Under the jet of a waterjet machine stand loose support plates that wear out and are lifted from the tank by hand. Each is 5 mm thick, 692 mm high and about 20 kg, and rests with its lower edge on the tank floor. We need the fitting on the floor that finds and holds that edge, two to a plate and eight to a machine, so 960 a year. The plate's lower edge has a notch 10 mm wide and 21 mm high for each fitting. The fitting must locate the plate both along its length and across it, and carry none of its load. The table slats steady the top once they are in. Fitters may lower the plate into murky water without seeing the place.

A flat piece standing crosswise to the support plate can locate it both ways. I cut it from 8 mm S235 by laser and weld it upright to the floor. Its own thickness sits in the 10 mm notch with 2 mm of play and fixes the plate lengthwise. A 6 mm slot holds the 5 mm plate across.

The slot's floor is 20 mm up, 1 mm short of the notch's roof, so the weight stays on the tank floor. The notch leaves only 1 mm beside each face of the fitting, so the welds must keep off the middle 40 mm of both faces: a bead there would lift the plate. The two horns rise to 80 mm. Over the top 12 mm the slot opens from 6 to 18 mm, so a plate lowered blind slides in. Lengthwise nothing leads it: if it stops on the slot floors, the fitter pushes it along until the notches meet the fittings and it drops the last 20 mm.

The base is 120 mm long to resist a knock from the side, and the horns taper towards the top. The 1 mm of play lets a tall plate lean about 14 mm at its top, which is harmless until the slats hold it.

CAD program (CadQuery, mm):

```python
"""Comb shoe."""

import cadquery as cq

SHOE = (120, 8, 80, 20)
NOTCH = (6, 20)


def make_comb_shoe():
    (length, t, h, web), r = SHOE, NOTCH[0] / 2
    half = [(length / 2, 0), (length / 2, web), (20, h), (r + 6, h), (r, h - 12), (r, web)]
    shoe = (
        cq.Workplane("XZ")
        .polyline(half + [(-x, z) for x, z in half[::-1]])
        .close()
        .extrude(t / 2, both=True)
    )
    return shoe


result = make_comb_shoe()
```
